- The piece ties a sliding needle arm to its drive nut, and stops the arm from turning. Stroke 35 mm, along the arm.
- Datum: the arm's axis is x = 0, z = 0; depth counts back from the front face.
- Arm: 8 mm, entering from the front, with a flat on top near its end.
- Drive nut: centre at (0, −44), barrel 10.2. Its flange lies on the front face and has M3 threads 8 above and below the centre.
- Guide pin: 6 mm, pointing forward at (−49, 0), in a fixed slot 6.06 wide.
- A sensor's beam at x = 32, z = 0 must be cut at the forward end, by a 4 mm pin from the side.
- The drive can push 120 N against a buffer on the arm.
- The needle's tip hangs 104 below the arm.
- Cable clips lie 13.5 behind the front face.
- 200 a year.

Arm, nut and guide pin must stay parallel, or the slide binds. So their holes are bored in one set-up, in an L-shaped plate of aluminium 6061-T6.

The plate is 8 thick, which leaves 5.5 mm to the clips. One limb, 20 high, runs out to the guide pin; the other, 28 wide, hangs down to the nut. When the drive stalls against the buffer, the lower limb bends by 120 × 34 N mm at its root: 14 MPa. The inner corner has a 6 mm radius.

The pins are pressed into holes 0.02 under size. With 0.06 mm of play at 49 mm, the arm can turn 0.07 degrees, or 0.13 mm at the needle's tip. The nut's hole is 10.5, and its screws have 3.4 mm holes, so the nut can settle in line with its screw before it is tightened. An M4 set screw from above bears on the arm's flat.

The model, in CadQuery:

```python
"""Crosshead."""

import cadquery as cq

PIN_GRIP = 0.02
CLEAR = {3: 3.4, 4: 4.5, 5: 5.5, 6: 6.6, 10: 10.5}
CARRIAGE_X0 = -57
NUT_BORE = 10.5
NUT_SCREW_R = 8
GUIDE_X = -49
GUIDE_D = 6
REACH_Z = -44
HOME_PIN = (4, 30)
HEAD_T = 8
HEAD_HALF = 10
HEAD_LEG = 14
HEAD_DROP = 58
ARM_D = 8
REACH_NUT_HOLES = [(0, REACH_Z + k * NUT_SCREW_R) for k in (-1, 1)]
CROSSHEAD = [(CARRIAGE_X0, HEAD_HALF, 3), (CARRIAGE_X0, -HEAD_HALF, 3), (-HEAD_LEG, -HEAD_HALF, 6),
             (-HEAD_LEG, -HEAD_DROP, 3), (HEAD_LEG, -HEAD_DROP, 3), (HEAD_LEG, HEAD_HALF, 3)]

part = cq.Workplane("XZ").polyline([c[:2] for c in CROSSHEAD]).close().extrude(-HEAD_T)
for x, z, r in CROSSHEAD:
    part = part.edges(cq.selectors.NearestToPointSelector((x, HEAD_T / 2, z))).fillet(r)

for spots, d in (([(0, 0)], ARM_D), ([(GUIDE_X, 0)], GUIDE_D - PIN_GRIP), ([(0, REACH_Z)], NUT_BORE), (REACH_NUT_HOLES, CLEAR[3])):
    part = part.copyWorkplane(cq.Workplane("XZ")).pushPoints(spots).hole(d)

part = part.cut(cq.Workplane("XY").center(0, HEAD_T / 2).circle(4 / 2).extrude(HEAD_HALF))
part = part.cut(cq.Workplane("YZ").center(HEAD_T / 2, 0).circle((HOME_PIN[0] - PIN_GRIP) / 2).extrude(HEAD_LEG))

result = part
```
